Two cameras sit side by side in a tilting pod on a quadcopter. This part closes the pod's back and takes the drive that tilts it. Datum: tilt axis, x across, y toward the back, mm.

- The camera bodies are 15.8 wide and 14 high, centred at x = ±9.4, with their backs at y = 4. Each has an M2 thread, 4 deep, at x = ±4.4.
- A front shell closes the pod ahead of y = 0. The pod turns between walls 40 apart.
- A nylon pinion, 24 teeth, module 0.75, 20 degrees, spans x 6.7 to 10.3. Its axis is 21 from the tilt axis, 25 degrees above straight back. It pushes with up to 28 N.
- Tilt: 40 degrees up, 90 down.
- Six 0.6 mm wires leave between the cameras to a fixed point behind, and must stay free at every tilt. Each camera's three end in a plug, which passes through this part.
- A silicone guide, squeezed between the cameras, leads the wires out over round lips of 5.7 radius. It reaches 9.6 from the tilt axis, and this part shuts it in.
- 12,000 a year.

Moulding the gear teeth onto the cover saves a separate gear and its fixing. The centre distance asks for 2 x 21 / 0.75 - 24 = 32 teeth on the full circle. Only fourteen are formed, which span 157 degrees for a tilt of 130. They would lock in a mould that opens front to back, so a slide that draws along x forms them. Acetal runs dry on the nylon pinion with little wear.

The cover is a half cylinder of 11 mm radius with a 1.4 mm wall, so the teeth stand directly on its surface. It is 33.8 mm wide. The cameras reach 17.3 mm from the middle, so its ends are open for them, with edges that lean 4 degrees where the mould closes.

Two screw posts bear on the cameras' backs. With 2 mm under the heads, M2 x 5 screws get 3 mm of thread.

A 3 mm slot runs round the back between the cameras, so the wires swing freely. A short bridge at the bottom and a longer one at the top hold the two halves together. At 90 down, the guide's lower lip leads the wires out behind the bottom bridge.

The model, in CadQuery:

```python
"""Pod cover."""

import math
import cadquery as cq

REST_H = 10
PLATE_T = 3
ARM_T = 6
POST_H = 20
Z_BOTTOM = REST_H
Z_ARM = Z_BOTTOM + PLATE_T
Z_ARM_TOP = Z_ARM + ARM_T
Z_TOP = Z_ARM_TOP + POST_H
DRAFT = 1
BORE_DRAFT = 0.6
SHUT_OFF = 4  # the lean of an edge along which a mould's halves meet
M2_CLOSE = 2.05
HEAD_Y, HEAD_Z = -137, 25
POD_W = 39
POD_R = 12.5
LENS_X, LENS_D = 9.4, 15.2
CAMERA_W, CAMERA_H, CAMERA_Y = LENS_D + 0.6, 14, (-5, 4)
CAMERA_GAP = 2 * LENS_X - CAMERA_W
COVER_R, COVER_HALF, COVER_WALL = 11, 16.9, 1.4
COVER_SCREW_X, COVER_BRIDGES = 4.4, (1.5, 5.5)  # the slot between the lower and the upper bridge clears the cameras' leads at every tilt, and passes their plugs on edge
MODULE, SECTOR_TEETH, PINION_TEETH, BACKLASH = 0.75, 32, 24, 0.12
GEAR_X = (6.7, 10.3)
SERVO_T = 8
SERVO_Z = Z_TOP - 1 - SERVO_T / 2
SERVO_Y = HEAD_Y + math.sqrt((MODULE * (SECTOR_TEETH + PINION_TEETH) / 2) ** 2 - (SERVO_Z - HEAD_Z) ** 2)


def lean(height, angle=DRAFT):
    return abs(height) * math.tan(math.radians(angle))


def drafted(half_x, z0, z1, y, height, angle=DRAFT):
    """A prism that stands on the plane at y and narrows as it leaves it, along +y."""
    far = 2 * lean(height, angle)
    return (
        cq.Workplane("ZX", origin=(0, y, (z0 + z1) / 2))
        .rect(z1 - z0, 2 * half_x)
        .workplane(offset=height)
        .rect(z1 - z0 - far, 2 * half_x - far)
        .loft(ruled=True)
    )


def pin(x, y, d, length, angle=BORE_DRAFT):
    """A round boss or cored hole, d across at its start, that narrows along +y."""
    at, way = cq.Vector(x, y, 0), cq.Vector(0, 1, 0)
    if angle:
        return cq.Solid.makeCone(d / 2, d / 2 - lean(length, angle), length, at, way)
    return cq.Solid.makeCylinder(d / 2, length, at, way)


def gear_outline(plane, teeth, drawn, first):
    """Involute teeth, 20 degrees, from the angle first; fewer than all make a sector."""
    pitch = MODULE * teeth / 2
    base, root, tip = pitch * math.cos(math.radians(20)), pitch - 1.25 * MODULE, pitch + MODULE

    def involute(r):
        a = math.acos(min(base / r, 1))
        return math.degrees(math.tan(a) - a)

    def half(r):
        return math.degrees((math.pi * MODULE - BACKLASH) / 4 / pitch) + involute(pitch) - involute(r)

    def at(r, a):
        return (r * math.cos(math.radians(a)), r * math.sin(math.radians(a)))

    for i in range(drawn):
        turn = first + i * 360 / teeth
        plane = (
            plane.moveTo(*at(root - 0.3, turn - half(base)))
            .lineTo(*at(base, turn - half(base)))
            .threePointArc(at(pitch, turn - half(pitch)), at(tip, turn - half(tip)))
            .lineTo(*at(tip, turn + half(tip)))
            .threePointArc(at(pitch, turn + half(pitch)), at(base, turn + half(base)))
            .lineTo(*at(root - 0.3, turn + half(base)))
            .close()
        )
    return plane


MESH_ANGLE = math.degrees(math.atan2(SERVO_Z - HEAD_Z, SERVO_Y - HEAD_Y))


def cover_body(under=0.0):
    r = COVER_R - under
    return (
        cq.Workplane("YZ", origin=(-COVER_HALF - 1, 0, 0))
        .moveTo(0, -r)
        .threePointArc((r, 0), (0, r))
        .close()
        .extrude(2 * COVER_HALF + 2)
        .intersect(drafted(COVER_HALF - under, -COVER_R - 1, COVER_R + 1, 0, COVER_R + 1))
    )


def camera_room():
    return drafted(POD_W, -CAMERA_H / 2 - 0.5, CAMERA_H / 2 + 0.5, 0, CAMERA_Y[1] + 0.15, SHUT_OFF)


def cover_slot():
    slot = drafted(CAMERA_GAP / 2, -POD_R, POD_R, COVER_BRIDGES[0], COVER_R, -BORE_DRAFT)
    return slot.cut(drafted(POD_R, CAMERA_H / 2, 2 * POD_R, 0, COVER_BRIDGES[1]))


sector = gear_outline(
    cq.Workplane("YZ", origin=(GEAR_X[0], 0, 0)), SECTOR_TEETH, 14, MESH_ANGLE - 9 * 360 / SECTOR_TEETH
).extrude(GEAR_X[1] - GEAR_X[0])

cover = cover_body().cut(cover_body(COVER_WALL)).cut(camera_room()).union(sector)
for x in (-COVER_SCREW_X, COVER_SCREW_X):
    cover = (
        cover.union(cq.Workplane(obj=pin(x, CAMERA_Y[1], 6, COVER_R - CAMERA_Y[1] - 0.8, -DRAFT)))
        .cut(cq.Workplane(obj=pin(x, CAMERA_Y[1] + 2, 4, COVER_R, -BORE_DRAFT)))
        .cut(cq.Workplane(obj=pin(x, CAMERA_Y[1], M2_CLOSE + 0.05, 2, 0)))
    )

result = cover.cut(cover_slot())
```
